- Holds the outer ring of a servo motor's fixed bearing in its seat, so that the shaft can't shift when a coupling is pushed on.
- Datum: the bearing's rear face.
- Bearing 30 × 62 × 16. Its outer ring offers a flat side from about 54 mm diameter outward; everything inside that turns or is a seal. A 36 mm shaft collar turns in the middle.
- The flange round the bearing ends 0.2 mm ahead of the datum and has four M3 threads on a 71 mm circle, 90° apart.
- Wanted clamping force: about 4 kN.
- Room: 88 mm diameter, and 4 mm rearward, where the winding's insulation begins. Screw heads must fit in that too.
- About 115 °C, inside the closed motor.
- 5,000 a year.

With only 4 mm to the winding, the plate has to be thin and still press with 4 kN. It is a flat ring of S355, 3 mm thick, blanked in a die, then drilled and countersunk. Aluminium of that thickness would bend three times as far.

The 56 mm bore lets the plate overlap the bearing's outer ring by 3 mm, of which the ring's rounded edge leaves a land about 2 mm wide, and stays clear of the seal and the inner ring. The outside is 82 mm, which leaves metal all round the screws.

The countersinks take the M3 heads flush, so nothing rises above the 3 mm and 1 mm of air remains to the winding. They also centre the plate. Because the flange ends 0.2 mm lower, the plate meets the bearing first and the screws' force goes into the ring.

The model, in FreeCAD:

```python
"""Bearing retainer."""

from math import cos, radians, sin
import FreeCAD as App
import Part
from FreeCAD import Vector

M3_CLEAR = 3.4
SUNK_HEAD_D = 6.72
RING_LAND_D = 56
RETAINER_CIRCLE = 71
RETAINER_D, RETAINER_T = 82, 3  # its countersunk screws centre it and take 0.8 N m, which clamps the bearing with 4 kN


def polar(r, angle):
    return r * cos(radians(angle)), r * sin(radians(angle))


RETAINER_SCREWS = [polar(RETAINER_CIRCLE / 2, 45 + 90 * k) for k in range(4)]

retainer = Part.makeCylinder(RETAINER_D / 2, RETAINER_T)
retainer = retainer.cut(Part.makeCylinder(RING_LAND_D / 2, RETAINER_T))
for x, y in RETAINER_SCREWS:
    retainer = retainer.cut(Part.makeCylinder(M3_CLEAR / 2, RETAINER_T, Vector(x, y, 0)))
    # 90 degree countersink: as deep as its radius
    sink = Part.makeCone(0, SUNK_HEAD_D / 2, SUNK_HEAD_D / 2, Vector(x, y, RETAINER_T - SUNK_HEAD_D / 2))
    retainer = retainer.cut(sink)

result = retainer
Part.show(result)
```
